Design the carrier for three small planets that pass 239 N·m, and 478 N·m at starting, to a central shaft. Its planet side is the datum face. The planets' pins have 18 mm shanks, on a radius of 60 mm at 90°, 210° and 330°. The shaft has 18 teeth of module 2, shift +0.4, cropped to 38 mm outside; they end 4.7 mm behind the datum, and a 41.6 mm shoulder stands 14 mm behind it. A washer 44 mm across and 4 mm thick, with a countersunk screw, holds the carrier on the shaft and must not reach the planets' side. Screw heads turn past 16.8 mm behind the datum, and fixed teeth surround everything at 211 mm. It runs in oil, 200 a year.

A flat disc is enough here: each pin carries only 478 / (3 × 0.06) = 2.7 kN at starting. It is turned from 42CrMo4, 150 mm across and 14 mm thick, which fills the space up to the shaft's shoulder and stays 2.8 mm clear of the screw heads behind.

The hub is a broached hole that fits the shaft's own teeth. About 9.3 mm of length and 1.9 mm of tooth height bear, which gives roughly 83 MPa at starting torque; the joint is clamped and does not slide.

A recess 48 mm across and 4.5 mm deep sinks the washer 0.5 mm below the face. The three pin holes are 18 mm, for pins pressed through nearly the full thickness. Three 25 mm windows lie between them.

The model, in FreeCAD:

```python
"""First carrier, drawn up from its back: the planets' side, which is the datum face, lies at z = 14."""

import math
import FreeCAD as App
import Part
from FreeCAD import Vector


def polar(radius, angle):
    return Vector(radius * math.cos(math.radians(angle)), radius * math.sin(math.radians(angle)), 0)


def bolt_circle(diameter, count, first=0):
    return [polar(diameter / 2, first + k * 360 / count) for k in range(count)]


PRESSURE_ANGLE = 20
MODULE = 2
SHIFT = 0.4
BACKLASH = 0.08
SUN1_TEETH = 12
PLANET1_TEETH = 48
SUN2_TEETH = 18
PLANET_ANGLES = (90, 210, 330)
PLANETS1 = [polar(MODULE * (SUN1_TEETH + PLANET1_TEETH) / 2, a) for a in PLANET_ANGLES]
PIN1_SHANK = 18
CARRIER1_D = 150
CARRIER1_T = 14
CARRIER1_RECESS_D = 48
CARRIER1_RECESS = 4.5
CARRIER1_WINDOWS, WINDOW_D = bolt_circle(100, 3, 30), 25
SPLINE_D = 38
SPLINE_BORE = 34.2
CARRIER1_SECTION = [
    (SPLINE_BORE, 0),
    (CARRIER1_D, 0, 1),
    (CARRIER1_D, CARRIER1_T, 1),
    (CARRIER1_RECESS_D, CARRIER1_T),
    (CARRIER1_RECESS_D, CARRIER1_T - CARRIER1_RECESS),
    (SPLINE_BORE, CARRIER1_T - CARRIER1_RECESS),
]
ORIGIN = Vector(0, 0, 0)
AXIS = Vector(0, 0, 1)


def chamfered(section):
    """The points, on the YZ plane, of a half section, whose corners are (diameter, z) or (diameter, z, chamfer)."""
    corners, points = [Vector(0, c[0] / 2, c[1]) for c in section], []
    for k, corner in enumerate(corners):
        if len(section[k]) == 2:
            points.append(corner)
        else:
            for other in (corners[k - 1], corners[(k + 1) % len(corners)]):
                points.append(corner + (other - corner).normalize() * section[k][2])
    return points


def half_section(section):
    points = chamfered(section)
    return Part.Face(Part.makePolygon(points + points[:1]))


def flank(module, teeth, shift, backlash, radius, pressure):
    """Half the angle that an involute tooth spans at that radius."""
    alpha = math.radians(pressure)
    roll = math.acos(min(module * teeth / 2 * math.cos(alpha) / radius, 1))
    return math.degrees((math.pi / 2 + 2 * shift * math.tan(alpha) - backlash / module) / teeth + math.tan(alpha) - alpha - math.tan(roll) + roll)


def gear(module, teeth, shift, backlash, root, tip, pressure=PRESSURE_ANGLE):
    """An involute gear with a tooth on +X and its root outside the base circle; with a negative backlash, the hole of an internal gear."""
    root, tip = root / 2, tip / 2
    radii = [root + (tip - root) * k for k in (0, 0.12, 0.33, 0.65, 1)]
    side = [(r, flank(module, teeth, shift, backlash, r, pressure)) for r in radii]
    step = 360 / teeth
    rise = [polar(r, -a) for r, a in side]
    fall = [polar(r, a) for r, a in reversed(side)]
    tooth = [
        Part.Arc(*rise[0:3]).toShape(),
        Part.Arc(*rise[2:5]).toShape(),
        Part.Arc(rise[-1], polar(tip, 0), fall[0]).toShape(),
        Part.Arc(*fall[0:3]).toShape(),
        Part.Arc(*fall[2:5]).toShape(),
        Part.Arc(fall[-1], polar(root, step / 2), polar(root, step - side[0][1])).toShape(),
    ]
    edges = [edge.rotated(ORIGIN, AXIS, k * step) for k in range(teeth) for edge in tooth]
    return Part.Face(Part.Wire(edges))


def spline_hole():
    hole = gear(MODULE, SUN2_TEETH, SHIFT, -BACKLASH / 2, SPLINE_BORE - 0.3, SPLINE_D + 1)
    return hole.rotated(ORIGIN, AXIS, PLANET_ANGLES[0])


def drill(diameter, depth, points):
    return [Part.makeCylinder(diameter / 2, depth, point) for point in points]


carrier = half_section(CARRIER1_SECTION).revolve(ORIGIN, AXIS, 360)
carrier = carrier.cut(spline_hole().extrude(Vector(0, 0, CARRIER1_T)))
carrier = carrier.cut(drill(PIN1_SHANK, CARRIER1_T, PLANETS1))
carrier = carrier.cut(drill(WINDOW_D, CARRIER1_T, CARRIER1_WINDOWS))

result = carrier
Part.show(result)
```
